- Joins a soldered lead to a cell contact inside a toy's cell holder, one for each pole.
- Datum: the axis of the 2.4 mm eyelet that clamps the tag flat with the contact.
- The lead arrives 4.45 mm toward the holder's centre line and 5.85 mm below that axis. It is 28 AWG, 1.1 mm over its insulation.
- The holder's floor is 7.25 mm below the axis.
- The other pole's lead end is 6.4 mm away, and the two must never touch.
- The clamped stack allows 0.3 mm for this part.
- Current: 0.2 A running, 1 A with the motor stalled.
- One part for both poles, 100,000 a year.

Flat and symmetrical, so that turning it over gives the other pole. The two holes are √(4.45² + 5.85²) = 7.35 mm apart: 2.5 mm for the eyelet, in a 5 mm ring, and 1.2 mm for the lead. Straight flanks join the ring to a 2.6 mm round tip.

The tip can hardly be wider, as it clears the floor by 0.1 mm. It leaves 3.8 mm to the other tag. Beside the lead's hole there is still (2.6 − 1.2) × 0.3 = 0.42 mm² of brass, about five times the section of the wire, so 1 A does not warm it.

I stamp it from 0.3 mm brass strip, tumble off the burrs and tin it with 3 µm, so that it takes solder quickly.

The part in FreeCAD (millimetres):

```python
"""Tag."""

import math

import FreeCAD as App
import Part
from FreeCAD import Vector

HOLDER_FLOOR = 1.2
CELL_D, CELL_Y = 14.5, 7.65
CELL_Z = HOLDER_FLOOR + CELL_D / 2
LEAD_Y = 3.2
LEAD_Z = 2.6
STRIP_T, TAG_D, TAG_W, TAG_HOLE = 0.3, 5.0, 2.6, 1.2
EYELET_HOLE = 2.5


def polar(radius, angle):
    return Vector(radius * math.cos(math.radians(angle)), radius * math.sin(math.radians(angle)), 0)


TAG_L = math.hypot(CELL_Y - LEAD_Y, CELL_Z - LEAD_Z)

normal = math.degrees(math.acos((TAG_D - TAG_W) / 2 / TAG_L))
tip = Vector(TAG_L, 0, 0)
lower = [polar(TAG_D / 2, -normal), tip + polar(TAG_W / 2, -normal)]
upper = [tip + polar(TAG_W / 2, normal), polar(TAG_D / 2, normal)]
outline = Part.Wire([
    Part.LineSegment(*lower).toShape(),
    Part.Arc(lower[1], Vector(TAG_L + TAG_W / 2, 0, 0), upper[0]).toShape(),
    Part.LineSegment(*upper).toShape(),
    Part.Arc(upper[1], Vector(-TAG_D / 2, 0, 0), lower[0]).toShape(),
])
tag = Part.Face(outline).extrude(Vector(0, 0, STRIP_T))
tag = tag.cut(Part.makeCylinder(EYELET_HOLE / 2, STRIP_T))
tag = tag.cut(Part.makeCylinder(TAG_HOLE / 2, STRIP_T, tip))

result = tag
Part.show(result)
```
